The horizontal beam of a desktop 3D printer rides up and down in front of two hollow uprights, on guides inside them, and this part carries its right end. Take the lead screw's axis at belt height as datum, x outward, y back. A ball bush, 15 × 45 mm, runs on a rod at (0, 20), centred on the datum's height. A brass nut with a 10.2 mm body lifts the part from below at z = −4; it is held by M3 shoulder screws at x = ±9 and must float 0.6 mm each way in x. The upright's inner wall, x −18.5 to −16.5, has a slot from y = −8 to 10; its hollow reaches from x = −16.5 to 18.5 and from y = −21 to 31. The beam's rear face lies at y = −36, with M3 threads at x, z = (−42, −4), (−42, 7) and (−58, 1.5) and 3 mm dowels at (−50, −4) and (−50, 7). Beam and head weigh about 17 N, 50 to 90 mm ahead of the screw; at 90 mm an owner may push down with 50 N. Make 200,000 a year.

Weight and push act ahead of the screw and make about 1.05 + 50 × 0.09 = 5.55 N m. If this side took it all over 30 mm of bush, the force would be 185 N, so bush and beam need a stiff link. One A380 die casting gives that without a joint.

The bush sits in a 20.6 mm tube with walls of 2.8 mm, 2.4 at its drafted ends, pressed against a lip at its top. The tube clears the upright's back wall by 0.7 mm. The nut's flange lifts the part from below, and an elongated opening leaves its body free to float, so a slightly offset screw doesn't push on the guide.

A neck passes the upright's slot with 1.5 mm of room on each side. Outside, the arm is 30 mm high and hollow from below; three pockets leave a ribbed top. It ends in a 6 mm pad, milled flat after casting, where two reamed dowel holes place the beam and three screws hold it. A post rises from the arm to z = 47.

The model, in CadQuery:

```python
"""Right slider."""

import cadquery as cq

RIB_DRAFT = 1
CAST_DRAFT = 1.5
POCKET_DRAFT = 3  # cores in die castings
M3_PASS = 3.4
BEARING_GRIP = 0.01
LEAD_IN = 0.5  # chamfer at the mouth of a seat
ROD_Y = 20
COLUMN_IN = -18.5
BLOCK_TRAVEL = 0.5
SLIDER_BUSH, SLIDER_LIP = (-22.5, 22.5), 24  # heights about the X belt
SLIDER_NUT = -4
NUT_SCREWS = [(-9, 0), (9, 0)]
NUT_FLOAT = BLOCK_TRAVEL + 0.1  # each way, so that the nut follows its screw when that is shifted by BLOCK_TRAVEL
SLIDER_FACE, SLIDER_PAD = -36, 6
SLIDER_SCREWS = [(-42, -4), (-42, 7), (-58, 1.5)]  # x, z
SLIDER_PINS = [(-50, -4), (-50, 7)]


def outline(*corners):
    """A closed outline through corners (a, b) or (a, b, radius)."""
    points = [corner[:2] for corner in corners]
    sketch = cq.Sketch().polygon(points + points[:1])
    for a, b, radius in (corner for corner in corners if len(corner) == 3):
        sketch = sketch.reset().vertices(cq.NearestToPointSelector((a, b, 0))).fillet(radius)
    return sketch.reset()


def rect(a0, a1, b0, b1, radius):
    return outline((a0, b0, radius), (a1, b0, radius), (a1, b1, radius), (a0, b1, radius))


def disc(d):
    """A disc about the rod."""
    return cq.Sketch().push([(0, ROD_Y)]).circle(d / 2).reset()


def prism(sketch, start, end, draft):
    """A sketch drawn along z, narrowing from start to end by the draft."""
    return cq.Workplane("XY", origin=(0, 0, start)).placeSketch(sketch).extrude(end - start, taper=draft)


def pad_across(sketch, start, parting, end, draft):
    """A pad that is drafted both ways from the parting."""
    return prism(sketch, parting, start, draft).union(prism(sketch, parting, end, draft))


SLIDER_STOCK = 0.6

low, high = SLIDER_BUSH[0], SLIDER_LIP
inner, face = COLUMN_IN - 1, SLIDER_FACE - SLIDER_STOCK
back = SLIDER_FACE + SLIDER_PAD

# bush housing, nut seat and the neck through the column's slot
slider = pad_across(disc(20.6), low, 0, high, RIB_DRAFT)
nut_seat = outline((-16, -6.5), (13, -6.5, 4), (13, 6.5, 2), (6, 13), (-6, 13), (-16, 4))
neck = outline((inner - 2, -6.5), (0, -6.5), (0, 8.5), (inner - 2, 8.5))
for sketch in (nut_seat, neck):
    slider = slider.union(pad_across(sketch, SLIDER_NUT, 0, 3, CAST_DRAFT))

# upright web from the arm to the bush housing
web = outline((inner - 2, 4), (-11.5, 4), (-8.125, 8.5), (inner - 2, 8.5))
web_end = outline((-8.5 - 11 * 5 / 6.5, 4), (-11.5, 4), (-5.5, 12), (-8.5, 15))
for sketch in (web, web_end):
    slider = slider.union(pad_across(sketch, SLIDER_NUT, 0, 21, RIB_DRAFT))

# trussed arm, post and the pad for the beam
arm = outline((inner, 10, 1), (-36, 10, 1), (-36, back, 1), (-63, back, 1), (-63, face, 1), (inner, face, 1))
slider = slider.union(pad_across(arm, -9, 0, 21, RIB_DRAFT))
slider = slider.cut(cq.Workplane("XY").box(28, 9, 9, centered=False).translate((-64, face - 1, 13)))
for cell in (
    ((-23, 6.5), (-33, 6.5), (-23, -7)),
    ((-33, 2), (-33, -22), (-26.5, -7.5)),
    ((-23, -30), (-33, -30), (-33, -26.5), (-27, -21.5), (-23, -21.5)),
):
    slider = slider.cut(prism(outline(*((x, y, 1.2) for x, y in cell)), 21, 17.5, POCKET_DRAFT))
slider = slider.cut(prism(rect(-33.2, -22.3, -33, 7.2, 2.5), -9, 15.5, 2))
slider = slider.union(prism(rect(-26, inner - 0.37, -19.5, -8.5, 1.5), 21, 47, RIB_DRAFT))

# cored holes for the bush and the nut
slider = slider.cut(prism(disc(13), high, 0, RIB_DRAFT))
slider = slider.cut(prism(disc(14.5), low, 0, RIB_DRAFT))
for end in (3, SLIDER_NUT):
    slider = slider.cut(
        cq.Workplane("XY", origin=(0, 0, end))
        .slot2D(10.9 + 2 * NUT_FLOAT, 10.9)
        .extrude(-end, taper=POCKET_DRAFT)
    )

# machined face for the beam
slider = slider.cut(cq.Workplane("XY").box(65, 2, 40, centered=False).translate((-65, SLIDER_FACE - 2, -15)))

# the bush is pressed in from below, up to the lip
bush_r = (15 - BEARING_GRIP) / 2
mouth_r = 15 / 2 + LEAD_IN
bush_seat = (
    cq.Workplane("XZ", origin=(0, ROD_Y, 0))
    .polyline([
        (0, low - 0.5),
        (mouth_r, low - 0.5),
        (mouth_r, low),
        (bush_r, low + mouth_r - bush_r),
        (bush_r, SLIDER_BUSH[1]),
        (0, SLIDER_BUSH[1]),
    ])
    .close()
    .revolve(360, (0, 0, 0), (0, 1, 0))
)
slider = slider.cut(bush_seat)

# screws of the nut, then screws and pins of the beam
slider = (
    slider
    .copyWorkplane(cq.Workplane("XY", origin=(0, 0, 3)))
    .pushPoints(NUT_SCREWS)
    .hole(3)
    .copyWorkplane(cq.Workplane("XZ", origin=(0, SLIDER_FACE, 0)))
    .pushPoints(SLIDER_SCREWS)
    .hole(M3_PASS)
    .copyWorkplane(cq.Workplane("XZ", origin=(0, SLIDER_FACE, 0)))
    .pushPoints(SLIDER_PINS)
    .cskHole(3.03, 3 + 2 * LEAD_IN, 90)
)

result = slider
```
